A vibrating plug feeder of 28 kg stands on a welded, painted steel stand, 310 mm deep, and this is the stand's side wall towards the main machine; it carries about 150 N of the feeder's weight, with constant vibration. Measured from its lower front outer corner, it is welded to a 6 mm floor plate at height 0, a shelf at 210 mm, a top sheet that lies on it at 593 mm, two front rails 28 mm high whose ends stop 24 mm inboard at top and bottom, and a flush back sheet whose edge stops 20 mm inboard. A spare cable way, 30 mm across, is wanted 123 mm behind the front and 180 mm up; 120 walls are needed a year.

The weight is nothing for a steel wall: 150 N on some 700 mm² of section is 0.2 MPa. What matters is that a flat sheet of this size would drum under the feeder. I laser cut it from 2 mm DC01 and bend a return along both upright edges, 24 mm at the front and 20 mm at the rear. They stiffen the edges and reach exactly to the rails and the back sheet, so those parts butt against them and are welded without any overlap.

The bends have 4 mm outside radius. The wall is 593 mm high, so that the top sheet lies on its edge and the feeder's weight enters the wall directly instead of through the top weld. The 30 mm cable hole is cut with the outline. DC01 bends and welds well, and the whole stand is powder coated after welding.

The part in build123d (millimetres):

```python
"""Stand right side.

Sizes are in the machine's coordinates, where the wall's lower front outer corner lies at (-455, -128, 90).
The solid's origin is the middle of the whole stand's underside, so on the solid that corner lies at (152.5, -155, 0).
"""

import math
from typing import NamedTuple
from build123d import *

LEFT = (-1, 0, 0)


def mid(limits):
    return sum(limits) / 2


class Span(NamedTuple):
    """The room that a piece takes in the machine. The piece's origin is the middle of its underside."""
    x: tuple
    y: tuple
    z: tuple

    @property
    def size(self):
        return Vector(*(high - low for low, high in self))

    @property
    def origin(self):
        return Vector(mid(self.x), mid(self.y), self.z[0])


SHEET = 2
CASTOR_HIGH = 90
STAND = Span((-760, -455), (-128, 182), (CASTOR_HIGH, 685))
STAND_JAMB = 24
REAR_RETURN = 20
STAND_PORT = (-5, 270, 30)  # y, z and diameter of the cable hole in its right side


def along(at, way, x_dir=None):
    """A place whose z axis points along way."""
    return Location(Plane(origin=at, z_dir=way, x_dir=x_dir))


def face_of(span, axis, level=None):
    """A sketch plane square to axis, on which the machine's coordinates hold. It extrudes toward +x, -y or +z."""
    plane = {"x": Plane.YZ, "y": Plane.XZ, "z": Plane.XY}[axis]
    start = getattr(span, axis)[axis == "y"] if level is None else level
    return Plane(plane.z_dir * (-start if axis == "y" else start) - span.origin, plane.x_dir, plane.z_dir)


def outline(points, mode=Mode.ADD):
    """Adds a polygon to the sketch; a third number rounds that corner."""
    corners = [Vector(p[0], p[1]) for p in points]
    face = Face(Wire.make_polygon(corners))
    for point, corner in zip(points, corners):
        if len(point) > 2:
            face = face.fillet_2d(point[2], [min(face.vertices(), key=lambda v: (Vector(v) - corner).length)])
    add(face if face.normal_at().Z > 0 else -face, mode=mode)


def beside(points, by):
    """The line of points moved to its left; a bend's radius grows or shrinks with it."""
    ways = [Vector(b[0] - a[0], b[1] - a[1]).normalized() for a, b in zip(points, points[1:])]
    moved = []
    for point, before, after in zip(points, [ways[0], *ways], [*ways, ways[-1]]):
        left = Vector(0, 0, 1).cross(before + after) / (1 + before.dot(after))
        radius = [point[2] - math.copysign(1, before.cross(after).Z) * by] if len(point) > 2 else []
        moved.append((point[0] + left.X * by, point[1] + left.Y * by, *radius))
    return moved


def folded(points, thickness):
    """Adds the section of bent sheet to the sketch. The metal lies left of the points; their radii are those of that face."""
    outline(points + beside(points, thickness)[::-1])


def revolved(rows):
    """The solid about z whose half section runs through rows of (diameter, z)."""
    return Solid.revolve(Face(Wire.make_polygon([(d / 2, 0, z) for d, z in rows])), 360, Axis.Z)


def turn(rows, place=Location(), mode=Mode.ADD):
    add(place * revolved(rows), mode=mode)


def drill(span, d, at, way, depth, lead=0):
    """A hole from a point of the machine, with a lead-in at its mouth."""
    mouth = [(d + 2 * lead, 0), (d, lead)] if lead else [(d, 0)]
    turn([(0, 0), *mouth, (d, depth), (0, depth)], along(Vector(at) - span.origin, way), Mode.SUBTRACT)


def side_section(case, jamb, hand):
    """A side wall with its front and rear returns; hand is 0 for the left one."""
    wall, inward = case.x[hand], 1 - 2 * hand
    points = [(wall + inward * REAR_RETURN, case.y[1]), (wall, case.y[1], 2 * SHEET), (wall, case.y[0], 2 * SHEET), (wall + inward * jamb, case.y[0])]
    folded(points[::inward], SHEET)


hand = 1

with BuildPart() as side:
    with BuildSketch(face_of(STAND, "z")):
        side_section(STAND, STAND_JAMB, hand)
    extrude(amount=STAND.size.Z - SHEET)
    if hand:
        drill(STAND, STAND_PORT[2], (STAND.x[1], *STAND_PORT[:2]), LEFT, SHEET)

result = side.part
```
